A small robot base can take an upper deck later. Four posts hold it over the lower one.

- Lower deck: 3.2 mm thick, with a 3.4 mm hole for each post. An M3 x 8 screw comes from below.
- Upper deck: the same thickness and hole, with an M3 x 8 screw from above. Until that deck is fitted, the screw is shipped driven fully home in the bare post.
- Nuts and screw ends stand up to 3.3 mm above the lower deck; leave 50 mm free above them.
- Top of the post at most 75 mm above the lower deck.
- The nearest deck edge is 6.4 mm from the hole's centre.
- Load: 5 N a post, downward, or sideways at the top when the robot is carried on its side.
- Handled by pupils, so it should stay bright.
- 4,000 a year.

The post is a rod with a thread in each end, so it is turned from brass bar, which cuts and taps freely. Nickel plating keeps it bright.

A length of 60 mm leaves 56.7 mm above the screw ends. The diameter is 7 mm: it stays within the deck's edge and leaves 2 mm of wall round an M3 thread. With 5 N sideways at the top, the foot sees 300 N mm. On the threaded section that is about 9 MPa, and the lower screw is pulled with under 100 N.

The parked screw sets the thread depth. It enters the full 8 mm, so the thread runs 9 mm and the drilling 11 mm, to give the tap room. With a deck in place, 4.8 mm of screw still engages. Both ends are alike, so the post can't be fitted upside down. Small chamfers lead the screws in and break the outer edges.

CAD program (CadQuery, mm):

```python
"""Standoff."""

import math
import cadquery as cq

LEAD_IN = 0.3
M3 = 3
M3_PITCH = 0.5
DRILL_POINT = 118
STANDOFF_D, STANDOFF_L = 7, 60
STANDOFF_THREAD, STANDOFF_DRILLED = 9, 11


def lean(length, angle):
    return length * math.tan(math.radians(angle))


def blind_hole(diameter, drill, thread, depth):
    """Half section of a tapped hole that goes down from z = 0: lead-in, thread, drilled run-out and point."""
    point = lean(drill / 2, 90 - DRILL_POINT / 2)
    return [(diameter / 2 + LEAD_IN, 0), (diameter / 2, -LEAD_IN), (diameter / 2, -thread), (drill / 2, -thread), (drill / 2, -depth), (0, -depth - point)]


radius, top = STANDOFF_D / 2, STANDOFF_L
hole = blind_hole(M3, M3 - M3_PITCH, STANDOFF_THREAD, STANDOFF_DRILLED)
section = [
    *[(r, -z) for r, z in hole[::-1]],
    (radius - LEAD_IN, 0),
    (radius, LEAD_IN),
    (radius, top - LEAD_IN),
    (radius - LEAD_IN, top),
    *[(r, top + z) for r, z in hole],
]
standoff = cq.Workplane("XZ").polyline(section).close().revolve(360, (0, 0), (0, 1))

result = standoff
```
